- Interrupts the beams of two fork sensors as a small actuator's carriage nears its ends of travel. Heights are from the actuator's underside, widths from its centreline.
- Sits on the slider cover: top at 51 mm, edge at 30 mm, M3 screws at 21 mm out, ±5 mm from the carriage's middle.
- Load pads rise through that cover to 54 mm, 12.5 mm before and behind the middle, between 17 and 25 mm out. The customer's plate lies on them.
- Sensor forks: gap 5 mm wide, centred 41.5 mm out, open at the top from 50 down to 41 mm.
- At the idler end of the stroke, the home sensor is 2 mm from the carriage's middle toward the motor, and must be dark.
- At the motor end, the limit sensor is 23 mm from the middle toward the motor. It must stay clear within the stroke and go dark before the buffers, 8 mm further on.
- 400 a year.

Start with the height: between the cover at 51 and the customer's plate at 54 there are 3 mm for sheet and screw heads. With 1 mm sheet, a button-head M3 ends at 53.65 mm.

The flag is laser-cut from 304 and bent once. Its flat part is 24 mm long, to fit between the pads, and reaches out over the sensors. The leg goes down to 44 mm in the middle of the fork, with 2 mm free on each side and 3 mm below.

A 24 mm leg reaches only 12 mm toward the motor, and the limit sensor would trip 11 mm past the stroke, after the buffers. So a blade 8 mm long runs on from the leg, out where no pad is in the way. It trips the sensor 3 mm past the stroke. The blade is 5.5 mm high and ends below the bend, so it stays flat.

The part in build123d (millimetres):

```python
"""Narrow sensor flag."""

import math
from functools import cache
from build123d import *

CLEAR = {3: 3.4, 4: 4.5, 5: 5.5, 6: 6.6}


def grid(dx, dy, x=0, y=0):
    """The four corners of a dx by dy pattern about (x, y)."""
    return [(x + i * dx / 2, y + j * dy / 2) for i, j in ((1, 1), (-1, 1), (-1, -1), (1, -1))]


SENSOR_W = 13.4
SENSOR_FOOT = 2.3
FORK_OUT = SENSOR_FOOT + SENSOR_W / 2
FLAG_T = 1
FLAG_R = 1
N_WIDTH = 65
N_HALF = N_WIDTH / 2
SLIDER_TOP = 51
SLIDER_SCREWS = grid(10, 42)
N_FLAG_W = 24
N_FLAG_IN = 17
N_FLAG_LOW = 44
N_BLADE_L, N_BLADE_H = 8, 5.5  # the flag's blade runs on toward the motor, so that the limit sensor trips before the buffer


def corners(points):
    """For each corner (u, v, radius): where its rounding starts, its middle and its end, and the radius, negative for a right turn."""
    out = []
    for i, p in enumerate(points):
        here, r = Vector(p[:2]), p[2] if len(p) > 2 else 0
        back, on = ((Vector(points[(i + k) % len(points)][:2]) - here).normalized() for k in (-1, 1))
        half = math.radians(back.get_angle(on)) / 2
        reach = r / math.tan(half)
        middle = here + (back + on).normalized() * (r / math.sin(half) - r) if r else here
        out.append((here + back * reach, middle, here + on * reach, math.copysign(r, on.cross(back).Z)))
    return out


def outline(points):
    """The face inside a polygon with rounded corners."""
    edges, turns = [], corners(points)
    for (start, middle, end, r), after in zip(turns, turns[1:] + turns[:1]):
        if r:
            edges.append(Edge.make_three_point_arc(start, middle, end))
        if (after[0] - end).length > 1e-5:
            edges.append(Edge.make_line(end, after[0]))
    face = Face(Wire(edges))
    return face if face.normal_at().Z > 0 else -face


def turned(points):
    """The solid of a half section (radius, z) about Z."""
    return Solid.revolve(Plane.XZ * outline(points), 360, Axis.Z)


def through(d, deep):
    add(turned([(0, 0), (d / 2, 0), (d / 2, -deep), (0, -deep)]), mode=Mode.SUBTRACT)


def facing(way, at):
    """The plane at that coordinate which looks along way. Its u and v are (y, z) across x, (x, z) across y and (x, y) across z; u is reversed on -x and +y, v on -z."""
    normal = Vector({"X": (1, 0, 0), "Y": (0, 1, 0), "Z": (0, 0, 1)}[way[1]])
    u = {"+X": (0, 1, 0), "-X": (0, -1, 0), "+Y": (-1, 0, 0)}.get(way, (1, 0, 0))
    return Plane(origin=normal * at, x_dir=u, z_dir=normal * int(way[0] + "1"))


N_FLAG_SCREWS, SLIDER_FLUSH_SCREWS = ([p for p in SLIDER_SCREWS if p[1] * side > 0] for side in (-1, 1))


@cache
def make_narrow_sensor_flag():
    t, r, out, top = FLAG_T, FLAG_R, N_HALF + FORK_OUT + FLAG_T / 2, SLIDER_TOP + FLAG_T
    with BuildPart() as part:
        with BuildSketch(Plane.YZ):
            add(outline([(-N_FLAG_IN, SLIDER_TOP), (-N_FLAG_IN, top), (-out, top, r + t), (-out, N_FLAG_LOW), (t - out, N_FLAG_LOW), (t - out, SLIDER_TOP, r)]))
        extrude(amount=N_FLAG_W / 2, both=True)
        with Locations((-N_FLAG_W / 2, -out, N_FLAG_LOW)):
            Box(N_BLADE_L, t, N_BLADE_H, align=(Align.MAX, Align.MIN, Align.MIN))
        with Locations(facing("+Z", top)), Locations(*N_FLAG_SCREWS):
            through(CLEAR[3], t)
    return part.part


result = make_narrow_sensor_flag()
```
